- The straight middle of a robot's upper arm, between shoulder and elbow.
- At each end sits a turned end piece with a spigot 80.5 mm across and 20 mm long, to be bonded in. Outside, the end pieces start at 86 mm across, and the tube should run on flush.
- The faces of the two end pieces are 238.6 mm apart.
- Load: up to 150 N m of bending. In normal work the mean is about 70 N m, and the hand is some 600 mm further out; this piece may add 0.3 mm to its sag.
- Two thin leads pass through.
- Visible, wiped daily, knocked in transport.
- 4,000 a year.

Sag decides here, not strength. An 86 mm tube with a 3 mm wall has 674,000 mm⁴. In aluminium, 70 N m over 239 mm then bends it by 70,000 × 239 / (69,000 × 674,000) = 0.36 mrad. The hand is 600 + 119 mm from the tube's middle, so it sinks by 0.26 mm, of the 0.3 mm allowed.

That is a plain extruded section, so the part is sawn from 6063-T6 tube, faced to 238.6 mm and anodised against wiping and knocks.

An extruded bore is not round enough for a thin glue line. Both ends are therefore bored to 80.6 mm, 20.5 mm deep, which gives the glue 0.05 mm all round and the spigot's end 0.5 mm of room. The wall there is still 2.7 mm, and the full 150 N m makes 10.5 MPa in it. A 0.5 mm chamfer at each mouth leads the spigot in without scraping off the glue.

The model, in build123d:

```python
"""Upper tube."""

import math
from collections import namedtuple
from build123d import *

UPPER_ARM = 425  # J2 to J3
MODULE_SIZES = dict(
    name=("Large", "Small"),
    barrel_r=(58.5, 38),
    port_r=(57.5, 37.3),
    blend=(7, 7),  # between barrel and port
    mouth=(-62.6, -47.2),  # output end of the housing
    shoulder=(62.6, 44.8),  # end of the port, where its flat ring starts
    rim=((11, 43, 62), (5, 24.5, 42)),  # height of the lid's seat at the back, in the middle and at the port
    room_r=(54.6, 34.7),  # inside the barrel, on the web
    web=(4, 3),  # wall between gear and motor
    window=((-6, 32, 18), (-5, 21, 14)),  # wire way into the port: from, to, width
    boss=((47, 8, 14), (26.5, 6.4, 11)),  # of the gear screws: inner radius, width, height
    lid_top=(71, 55.5),
    lid_round=(8, 9),
    lid_draft=(1.5, 2),
    lid_screw=(12, 6),  # M3
    lid_floor=(3, 1.5),  # under the screws' seals
    gear_face=(-54, -41),  # output face of the gear
    gear_seat=(-20, -17.5),  # its flexspline flange, on the web
    gear_r=(55, 35),
    gear_grip=(22, 14),  # outer ring and flexspline flange
    gear_screws=((12, 51, 4, 30), (9, 32, 3, 20)),  # count, radius, thread, length
    race_r=(42.5, 25.5),  # crossed rollers
    rollers=((36, 5), (28, 3.5)),  # count, diameter
    teeth_r=(31.4, 17.8),
    cam_width=(9, 6),
    flange_screws=((12, 35.75, 4, 12), (8, 22, 3, 10)),
    face_seal=(64, 37),  # bore of the O-ring between toothed ring and output flange, inside the screws
    flange_web=(5, 4),
    seal_r=(48.5, 30),  # land of the lip seal
    shaft_seal=((11, 14, 4), (7, 10, 3)),  # between motor shaft and output flange: radii, width
    flange_hub=(8, 6),  # seat of the wire tube
    wear_collar=(1.6, 1),
    stator_r=(35, 25),
    stack=(18, 8),
    winding=(5, 4),  # height of the end windings
    gap_r=(25.5, 17.5),  # stator bore
    rotor_bore=(15, 10),  # radius
    cup_wall=(3.5, 2.5),  # round the stator
    cup_top=(16, 4.5),
    pilot=(3.5, 2.5),  # of the end shield in the cup
    bearing=(("6805", 12.5, 14.42, 18.5, 7), ("6803", 8.5, 9.94, 13, 5)),  # radii of bore, inner ring and outside, width
    shaft_end_r=(11.5, 7.5),  # seats of wave generator and brake star
    sleeve_r=(14, 9.5),  # between wave generator and front bearing
    shaft_bore=(9.5, 6),  # radius
    tube=((7, 8.5), (3.75, 5)),  # radii of the wire tube
    tube_bearing=(("6703", 11.5, 4), ("6700", 7.5, 4)),  # under the output encoder: outer radius, width
    star=((6, 28), (4, 18)),  # arms, tip radius
    clutch=(150, 35),  # newtons of its wave spring, as fitted
    preload_free=(3, 1.8),  # height of the wave spring
    code_r=(20.5, 13),  # encoder rings
    post_r=(49, 31),  # circle of standoffs and lid screws
    posts=((45, 135, 225, 315), (60, 180, 300)),
    board_r=(53.5, 34.6),
    flat=(41, 27.5),  # the board ends here, so that wires pass
    bays=(((0, 90, 270), 28), ((0, 120, 240), 17.2)),  # of the heat-sink plate: directions, distance
    reader_angle=(90, 120),  # output encoder
    guide_angle=(225, 300),  # foot of the wire guide
    bridge=((22, 7.5, 7), (14, 5, 5)),  # row of six transistors: x, pitch, width
    plugs=((("Nano-Fit", 270, 36, 6), ("PH", 270, 36, -6), ("Nano-Fit", 0, 36.5, -5), ("PH", 0, 36.8, -16.5), ("MR30", 0, 36.5, 5.5), ("ZH", 90, 38, 16)),
           (("Nano-Fit", 240, 24, 1.2), ("PH", 240, 24, -8.8), ("Nano-Fit", 0, 23, -4.7), ("PH", 0, 23, -14.6), ("VH", 0, 22.4, 5.4), ("ZH", 120, 24, 10), ("XH", 240, 24, 9))),  # from J1: series, bay, distance, aside
    amps=((8, 8.2), (4, 2.4)),  # handed on to the next joint, and in the motor
    torque=((67, 150), (7.8, 28)),  # the gear's life rating and the joint's peak, N m; the gears bear 108 and 11 on average, and the motors lift 95 and 18 without end
)
LARGE, SMALL = map(namedtuple("Module", MODULE_SIZES)._make, zip(*MODULE_SIZES.values()))
NEAR_SHOULDER, FAR_SHOULDER = 5.4, 7.2
PORT_SEAM = LARGE.shoulder + NEAR_SHOULDER
UPPER_R = 43
TUBE_WALL = 3
FLARE_LAND = 5
UPPER_FLARE = 13
LAP = 20
LAP_WALL = 2.7
UPPER_START = PORT_SEAM + FAR_SHOULDER + FLARE_LAND + UPPER_FLARE
UPPER_TUBE = UPPER_ARM - 2 * UPPER_START


def chamfered(corners):
    """An outline of (r, z); a third number chamfers that corner."""
    points = []
    for before, corner, after in zip([corners[-1], *corners], corners, [*corners[1:], corners[0]]):
        for other in (before, after) if len(corner) > 2 else ():
            share = corner[2] / math.dist(corner[:2], other[:2])
            points.append(tuple(c + (o - c) * share for c, o in zip(corner[:2], other)))
        if len(corner) == 2:
            points.append(corner)
    return points


def half_section(corners):
    with BuildSketch(Plane.XZ) as sketch:
        with BuildLine():
            Polyline(*chamfered(corners), close=True)
        make_face()
    return sketch.sketch


def tube_outline(r, length):
    """Both ends are bored true for their spigots."""
    seat, bore, depth = r - LAP_WALL, r - TUBE_WALL, LAP + 0.5
    return [(seat, 0, 0.5), (r, 0), (r, length), (seat, length, 0.5), (seat, length - depth), (bore, length - depth - 1), (bore, depth + 1), (seat, depth)]


corners = tube_outline(UPPER_R, UPPER_TUBE)

with BuildPart() as piece:
    revolve(half_section(corners), Axis.Z)

result = piece.part
```
